For draining the common line of a chemical manifold, a gloved hand turns one valve spindle through two turns, with at most 50 N and no tools. The spindle, 11.9 mm in diameter, projects 13 mm from the front face of a 58 mm round crown and carries a cross pin of 4 × 24 mm at 4 mm from that face; four screw heads of 7 mm lie behind the face, 32.8 mm from the axis, and a hex key must reach them past the handle. Forty a year are needed, for 1.4 N m in normal use and 5 N m at worst, among acid vapour and drips.

Torque from a wet glove is surest on a shape that doesn't rely on friction, so the grip is a bar, 52 mm long, 9 mm thick and 12 mm high. Pushed where its rounded ends begin, 43 mm apart, it needs 1,400 / 43 = 33 N each way. Its front edges are rounded at 3 mm.

The bar stands on a 58 mm disc, 8 mm thick, which supports it over its whole length; on the 24 mm hub alone each end would overhang by 14 mm. The disc's edge lies 29 mm from the axis and the screw heads begin at 29.3 mm, so the key still passes.

The hub is as wide as the cross pin is long, which keeps the pin's ends from standing out. At 5 N m the pin presses on it with 5,000 / 18 / (4 × 6) = 12 MPa.

PVDF resists the acid without a coating. Hub and disc are turned from rod, then the bar is milled on the same piece.

The model, in CadQuery:

```python
"""Drain handle. The crown's front face lies at z = 60 (BONNET_TOP), and z points from it toward the hand."""

import cadquery as cq

BONNET_TOP = 60
SPINDLE_D = 12
SPINDLE_TOP = 73
HANDLE_Z = 68
HANDLE_HUB = 24
GRIP_R = 3
HANDLE_PIN_D = 4
HANDLE_PIN_Z = 64
DRAIN_KNOB_D = 58
DRAIN_KNOB_TOP = 76
DRAIN_KNOB_EDGE = 2
DRAIN_BAR = (52, 9)
DRAIN_BAR_TOP = 88


def pinned_hub(grip):
    """A handle: the grip on a hub that is bored for the spindle and its cross pin."""
    foot = BONNET_TOP + 0.1
    base = cq.Workplane("XY", origin=(0, 0, foot))
    hub = base.circle(HANDLE_HUB / 2).extrude(HANDLE_Z - foot)
    bore = base.circle(SPINDLE_D / 2).extrude(SPINDLE_TOP + 0.5 - foot)
    pin = (
        cq.Workplane("YZ", origin=(0, 0, HANDLE_PIN_Z))
        .circle(HANDLE_PIN_D / 2)
        .extrude(HANDLE_HUB, both=True)
    )
    return grip.union(hub).cut(bore).cut(pin)


grip = (
    cq.Workplane("XY", origin=(0, 0, HANDLE_Z))
    .circle(DRAIN_KNOB_D / 2)
    .extrude(DRAIN_KNOB_TOP - HANDLE_Z)
    .faces(">Z")
    .edges()
    .chamfer(DRAIN_KNOB_EDGE)
)
bar = (
    cq.Workplane("XY", origin=(0, 0, DRAIN_KNOB_TOP))
    .slot2D(*DRAIN_BAR)
    .extrude(DRAIN_BAR_TOP - DRAIN_KNOB_TOP)
    .faces(">Z")
    .edges()
    .fillet(GRIP_R)
)

result = pinned_hub(grip.union(bar))
```
